- Four of these hold a bioreactor's carrying plate above its floor plate, at the corners of a 168 x 110 mm rectangle. 1,200 are needed a year.
- Heights count from the floor plate's top face. The carrying plate's underside lies at 149 mm.
- Below: the floor plate is 10 mm thick. A countersunk M5 x 20 screw comes up through it on the post's axis.
- Above: a blind 6 mm hole, 8.5 mm deep, crossed by an M4 set screw 4 mm above the plate's underside.
- Between: a sensor module slides by hand along the whole height, in slots made for a 10 mm round. A knob with an M5 screw clamps it at 0.3 N m.
- The four share up to about 70 N, standing or lifted by the carrying plate.
- Water, ethanol and steam at 121 °C reach every face.

The post is spacer, tie and slide rail in one, so it is a plain 10 mm round over its full 149 mm, with nothing for the module to catch on. It is turned from 304 bar, which stands steam without a coating that the knob could scratch. The knob presses with about 0.3 / (0.2 x 0.005) = 300 N.

- **Top.** A 5.9 mm spigot enters the 6 mm hole. It is 8 mm long in an 8.5 mm hole, so the shoulder seats first and sets the height.
- **Groove.** The spigot is 5 mm thick where the set screw bears. The tip is caught there when the stand is lifted, and any burr it raises stays below the fit. The pull is small: at most 18 N on 19.6 mm², or 0.9 MPa.
- **Foot.** The screw reaches 10 mm into the post. The M5 thread is 12 mm deep, and its drilled hole runs 2.4 mm further for the tap's lead.

The part in FreeCAD (millimetres):

```python
"""Post."""

from math import radians, tan

import FreeCAD as App
import Part
from FreeCAD import Vector

POST_D = 10
POST_L = 149
SPIGOT_D, SPIGOT_L, SET_Z = 6, 8, 4
CHAMFER = 0.3
POST_GROOVE = (5, POST_L + SET_Z - 2.1, POST_L + SET_Z + 2.1)  # takes the set screw's tip
POST_THREAD = (5, 0.8, 0, 12)


def turned(points):
    """A solid turned about Z from the (radius, z) corners of its half section."""
    corners = [Vector(r, 0, z) for r, z in points]
    face = Part.Face(Part.makePolygon(corners + corners[:1]))
    return face.revolve(Vector(0, 0, 0), Vector(0, 0, 1), 360)


def tapped(thread):
    """A blind tapped hole, drilled three pitches past the thread."""
    d, pitch, z0, z1 = thread
    drill_r = (d - pitch) / 2
    end = z1 + 3 * pitch
    return turned([
        (0, z0),
        (d / 2, z0),
        (d / 2, z1),
        (drill_r, z1),
        (drill_r, end),
        (0, end + drill_r / tan(radians(70))),
    ])


post_r = POST_D / 2
spigot_r = (SPIGOT_D - 0.1) / 2
top = POST_L + SPIGOT_L
groove_d, groove_z0, groove_z1 = POST_GROOVE

post = turned([
    (0, 0),
    (post_r - CHAMFER, 0),
    (post_r, CHAMFER),
    (post_r, POST_L - CHAMFER),
    (post_r - CHAMFER, POST_L),
    (spigot_r, POST_L),
    (spigot_r, groove_z0),
    (groove_d / 2, groove_z0),
    (groove_d / 2, groove_z1),
    (spigot_r, groove_z1),
    (spigot_r, top - CHAMFER),
    (spigot_r - CHAMFER, top),
    (0, top),
])

result = post.cut(tapped(POST_THREAD))
Part.show(result)
```
